A quarter turn of a handle locks the lid of a pressure chamber. Design the spindle between the handle and the cross pin that hooks under the chamber's flange.

Heights are from the lid's underside, upward; angles are round the spindle's axis.
- Lid: 16 mm thick, bore 12 mm. A 19 mm recess, 1.5 mm deep, underneath has room for a retainer.
- A brass shim, 12 × 18 × 0.5 mm, lies on the lid.
- Cross pin: 6 mm, centred at −8.5, pointing to 90° when locked.
- Stops: two 3 mm dowels in the lid at radius 12.5, at 68° and 292°.
- A 3 mm sprung ball in the lid, at radius 11.5 and 180°, should click at both ends of the turn.
- Lid cover: 9 mm hole in a 2.5 mm wall, from 26.1 up.
- Handle: sits from 33 to 42, held by an M3 cross screw at 37.5.

The worst pull is 0.9 kN along the axis. Hand torque is about 1 N·m. Solvent vapour is present. 500 a year.

The pull runs from the cross pin up to whatever rests on the lid, so the spindle needs a shoulder above and a hole below. It is turned from 303 stainless, which machines well, and then milled and drilled.

The shank is 12 mm. Its weakest section is at the 6 mm pin hole, where 43 mm² remain: 900 / 43 = 21 MPa. A collar of 18 mm bears on the shim, and a groove for a circlip keeps the spindle in when the lid is open.

On one side the collar grows into a lobe of 14.5 mm radius, 120° wide. The dowels are 224° apart; less their own width they leave the lobe exactly 90° of turn. Two 2.5 mm holes through the lobe, a quarter turn apart, catch the ball at each end.

Above the collar the spindle drops to 8 mm, to pass the cover. A flat 3 mm from the axis carries the handle's torque, and the cross screw only takes the pull.

The model, in OpenSCAD:

```openscad
// Latch spindle.

$fn = 96;
eps = 0.01;

CLIP_GROOVE = 11.5;  // groove diameter
FLANGE_T = 5.5;
LID_T = 16;
LATCH_D = 12;
LATCH_PIN_D = 6;
HANDLE_N = 33;
LATCH_PIN_N = -FLANGE_T - LATCH_PIN_D / 2;
HANDLE_SCREW_N = HANDLE_N + 4.5;
LOBE_R = 14.5;
LOBE = [75, 195];
LATCH_OPEN = 90;
DETENT_R = 11.5;
DETENT_D = 2.5;

function polar(r, angle) = [r * cos(angle), r * sin(angle)];

module clip_groove(r, z0, z1) {
    translate([0, 0, z0])
        difference() {
            cylinder(r = r + 1, h = z1 - z0);
            translate([0, 0, -eps])
                cylinder(r = r, h = z1 - z0 + 2 * eps);
        }
}

LATCH_TOP = HANDLE_N + 9;
LATCH_FLAT = 3;
LATCH_END = -14;
SHIM = [12, 18, 0.5];
LATCH_PROFILE = [
    [0, LATCH_END],
    [LATCH_D / 2 - 1, LATCH_END],
    [LATCH_D / 2 - 0.03, LATCH_END + 1],
    [LATCH_D / 2 - 0.03, LID_T + SHIM[2]],
    [LOBE_R, LID_T + SHIM[2]],
    [LOBE_R, LID_T + 4],
    [4, LID_T + 4],
    [4, LATCH_TOP - 0.5],
    [3.5, LATCH_TOP],
    [0, LATCH_TOP]
];
LATCH_CLIP = [CLIP_GROOVE / 2, 0.2, 1.3];
LOBE_FILLET = 3;
DETENTS = [for (a = [0, LATCH_OPEN]) polar(DETENT_R, 180 - a)];

// the rim outside the 18 mm collar, all but the lobe
module room() {
    offset(r = LOBE_FILLET)
        offset(delta = -LOBE_FILLET)
            difference() {
                polygon(concat(
                    [[0, 0]],
                    [for (a = [LOBE[1], 270, 0, LOBE[0]]) polar(3 * LOBE_R, a)]
                ));
                circle(d = SHIM[1]);
            }
}

difference() {
    rotate_extrude()
        polygon(LATCH_PROFILE);

    translate([0, 0, LID_T])
        linear_extrude(5)
            room();

    for (p = DETENTS)
        translate([p[0], p[1], LID_T])
            cylinder(d = DETENT_D, h = 5);

    clip_groove(LATCH_CLIP[0], LATCH_CLIP[1], LATCH_CLIP[2]);

    translate([LATCH_FLAT, -5, HANDLE_N])
        cube([5 - LATCH_FLAT, 10, LATCH_TOP - HANDLE_N + eps]);

    translate([0, 0, LATCH_PIN_N])
        rotate([90, 0, 0])
            cylinder(d = LATCH_PIN_D, h = 24, center = true);

    translate([0, 0, HANDLE_SCREW_N])
        rotate([0, 90, 0])
            cylinder(d = 3, h = 24, center = true);
}
```
